A prosthetic knee's brake unit rocks on this pin in the shin frame, up to 4 degrees at each step. Distances are from the frame's middle, along the pin.
- Frame walls: inner faces at 17.1 mm on both sides, each with a 7.93 mm seat.
- The seat is open on the medial side, where the frame's outer face is at 24.4 mm; nothing may stand out of it. On the lateral side it ends in a floor at 23.2 mm.
- Brake unit: two bushes of 8 mm bore, each reaching from 7.5 to 17 mm.
- Load: 3.3 kN across the pin, shared by both bushes.
- It must not creep out or turn in the frame.
- Rain and fresh water reach it.
- Quantity: 1,000 a year.

Each bush passes 1.65 kN to a frame wall about 7.6 mm further out, so the pin bends with 12.5 Nm. At 7.97 mm diameter that is 250 MPa. The bushes also want a hard, smooth journal, so I take 420 stainless, hardened and ground.

One diameter does both jobs. It is 0.04 mm larger than the frame's seats and 0.03 mm smaller than the bush bores, so the pin presses into the frame and stays free in the bushes. A plain cylinder can be ground centreless in one pass, and it needs no clip or screw.

It is driven in from the open side until it meets the floor. At 47 mm long its other end then lies at 23.8 mm, just inside the frame's face. Both ends taper over 1 mm to 7.2 mm diameter, which leads the pin into the bushes and the far seat.

The part in CadQuery (millimetres):

```python
"""Rocker pin, along z; z = 0 is the pin's own middle, 0.3 mm to the medial side of the frame's middle."""

import cadquery as cq


def both_ends(half):
    """A turned outline that is alike above and below z = 0."""
    return [(r, -z) for r, z in reversed(half)] + half


ROCKER_PIN_D = 7.97
ROCKER_PIN_L = 47
ROCKER_PIN = both_ends([(ROCKER_PIN_D / 2, ROCKER_PIN_L / 2 - 1), (3.6, ROCKER_PIN_L / 2), (0, ROCKER_PIN_L / 2)])


def turned(profile):
    """A turned outline, revolved about z."""
    return cq.Workplane("XZ").polyline(profile).close().revolve(360, (0, 0), (0, 1))


result = turned(ROCKER_PIN)
```
